A compression spring lifts a tile cutter's lever back to rest. It needs a core that cages it, so that the lever can be lifted further by hand without the spring following.

Below, the core stands in a 140° conical recess, 14 mm wide, in an aluminium carriage. Heights are from the recess's point. The lever's nose is a roof from 69.8 to 78.8 mm with an 8.8 mm hole. The spring is 14 mm outside and 9.2 mm inside. It must be held at 61 mm length under that roof, where it pushes with about 200 N. When the lever goes down, its nose slides 6.7 mm down the core, which rocks by up to 4°, and the force rises to about 290 N. Oil and dust are present. We need 2,000 a year.

The rod is 8 mm bright bar in free-cutting steel, turned and zinc plated. It passes the spring's 9.2 mm bore, and leaves 0.8 mm in the lever's hole for rocking.

Its lower end is a full hemisphere of 4 mm radius. That rocks freely in the cone, so the rod is loaded along its axis. A 7 mm groove just above takes an E-clip with a washer on it; together they put the spring's lower end 8.8 mm above the recess's point, which leaves the 61 mm asked for.

The top 10 mm are threaded M8 for a dome nut, which rests on the lever's nose and closes the cage. The rod is 86.5 mm long overall. Even 290 N over the 7 mm groove is only about 8 MPa, so the spring's bore and the standard clip set the diameter, not strength.

CAD program (CadQuery, mm):

```python
"""Spring rod. Carries the spring on a clip and a washer; its top is threaded M8 for the dome nut.

It stands upright, with z = 0 at the centre of its round end, 4.3 mm above the recess's point.
NOSE_TOP and ROD_Z are heights from a level 45.2 mm below the recess's point.
"""

import math

import cadquery as cq

GROOVE_D = 7
GROOVE_W = 0.95
PIN_END = 2
PIN_D = 8
NOSE_TOP = 124
ROD_Z = 49.5
ROD_TOP = NOSE_TOP + 8 - ROD_Z
ROD_CHAMFER = 0.8

r = PIN_D / 2

rod = (
    cq.Workplane("XZ")
    .moveTo(0, -r)
    .threePointArc((r * math.sqrt(0.5), -r * math.sqrt(0.5)), (r, 0))
    .lineTo(r, PIN_END)
    .lineTo(GROOVE_D / 2, PIN_END)
    .lineTo(GROOVE_D / 2, PIN_END + GROOVE_W)
    .lineTo(r, PIN_END + GROOVE_W)
    .lineTo(r, ROD_TOP - ROD_CHAMFER)
    .lineTo(r - ROD_CHAMFER, ROD_TOP)
    .lineTo(0, ROD_TOP)
    .close()
    .revolve(360, (0, 0, 0), (0, 1, 0))
)

result = rod
```
